Behind an air cylinder's piston we need one part with two duties: it passes the piston nut's clamp force to the piston, and it plugs a lip seal in the rear cap to trap a cushion of air.

Measure from the piston hub's end, Z = 0, rearward. The rod's end has an 11.96 mm seat up to Z 19.3, a cone down to 8 mm at Z 21.3, and M8 × 1 thread from Z 23.3 to its tip at Z 34.3. The nut is 13 mm across flats and 6.8 mm high, pulls 5.6 kN, and should leave 1.5 mm of rod showing.

With the piston at its stop, the seal's lip lies at Z 4.5. It is made for a 20 mm shaft and is 19 mm wide when free; the nut must pass through it without touching. Entry speed is up to 1 m/s. The air is filtered and greased. Yearly need: 3,000.

The nut's place fixes the length: 34.3 − 1.5 − 6.8 = 26 mm. The outside is 20 mm for the seal.

Inside, a 12.1 mm bore runs 21 mm deep and fits over the rod's seat, so the sleeve is centred on the rod and meets the seal squarely. The drill's point forms the step to an 8.4 mm hole that clears the thread. The solid end round that hole takes the nut. Over a bearing circle of about 12.8 mm it has 73 mm², or 5,600 / 73 = 77 MPa, which suits 6061-T6 aluminium and keeps the piston light.

The last 4 mm taper to 17.4 mm. The nose then enters 0.8 mm inside the free lip all round and opens it gently. The nut's corners are 15 mm across, 2 mm clear of the lip on each side. From the point where the taper reaches 19 mm, about 19 mm of sleeve passes the lip.

Turned from bar, bored from the foot.

The model, in build123d:

```python
"""Rear sleeve. Centred on the rod's seat; the nut bears on its nose."""

from math import radians, tan
from build123d import *

SMALL_EDGE = 0.3
DRILL_POINT = 118
SLEEVE_D = 20
SLEEVE_L = 26
SLEEVE_LEAD = (17.4, 4)  # diameter, length: the nose enters 0.5 inside the lip with all play taken up
SLEEVE_HOLE = 12.1
SLEEVE_PILOT_L, SLEEVE_NUT_HOLE = 21, 8.4  # of the rear sleeve


def point_length(d):
    """Length of a drill's point."""
    return d / 2 / tan(radians(DRILL_POINT / 2))


def half_section(points, plane=Plane.XZ):
    """Half section of a round piece, from (diameter, height) points."""
    with BuildSketch(plane) as section:
        Polygon(*[(d / 2, z) for d, z in points], align=None)
    return section.sketch


REAR_SLEEVE = [(SLEEVE_LEAD[0], SLEEVE_L), (SLEEVE_D, SLEEVE_L - SLEEVE_LEAD[1]), (SLEEVE_D, 0)]

with BuildPart() as part:
    revolve(half_section([*REAR_SLEEVE, (SLEEVE_HOLE + 2 * SMALL_EDGE, 0), (SLEEVE_HOLE, SMALL_EDGE), (SLEEVE_HOLE, SLEEVE_PILOT_L),
                          (SLEEVE_NUT_HOLE, SLEEVE_PILOT_L + point_length(SLEEVE_HOLE - SLEEVE_NUT_HOLE)), (SLEEVE_NUT_HOLE, SLEEVE_L)]))

result = part.part
```
